A small plastic sealing insert, 5.45 mm across, lies at the bottom of a pocket that is threaded M6 × 0.5 down to 3.7 mm below the body's top face, with its upper face 2.7 mm below that top. The part asked for holds the insert down against 600 bar acting on a 1.8 mm circle under it, stays flush with the top because a glass vial stands there, and lets a needle with a 1 mm shank and 0.6 mm point pass through from above, even if it arrives slightly off centre. It meets solvents and dilute acid, is undone by laboratory staff whenever the insert is worn, and is needed 4,000 times a year.

Pressure lifts the insert with 60 × π/4 × 1.8² = 153 N, so I clamp it with 250 N. A hollow screw does this and stays removable. It is 2.7 mm long, exactly flush, which leaves no room for a head, so the drive is a 2.5 mm hexagon right through, and the needle passes down the same hole. The top opens to 4 mm in a 45 degree cone, which catches a point up to 1.7 mm off centre. Between hexagon corners and thread root about 1.2 mm of wall remains. I turn, thread and drill it from 316 bar for the acids, broach the hexagon and passivate it.

The model, in CadQuery:

```python
"""Seat gland. A hollow screw for a hexagon key. It leads the needle in, and clamps the insert under it with 250 N; 600 bar lift the insert with 153 N at most."""

import math
import cadquery as cq

GLAND_D = 6
GLAND_H = 2.7
GLAND_KEY = 2.5
GLAND_MOUTH = 4

result = (
    cq.Workplane("XY")
    .circle(GLAND_D / 2)
    .extrude(-GLAND_H)
    .edges("%CIRCLE")
    .chamfer(0.35)
    .faces(">Z")
    .workplane(origin=(0, 0, 0))
    .cskHole(GLAND_KEY - 0.1, GLAND_MOUTH, 90)
    .faces(">Z")
    .workplane(origin=(0, 0, 0))
    .polygon(6, 2 * GLAND_KEY / math.sqrt(3))
    .cutThruAll()
)
```
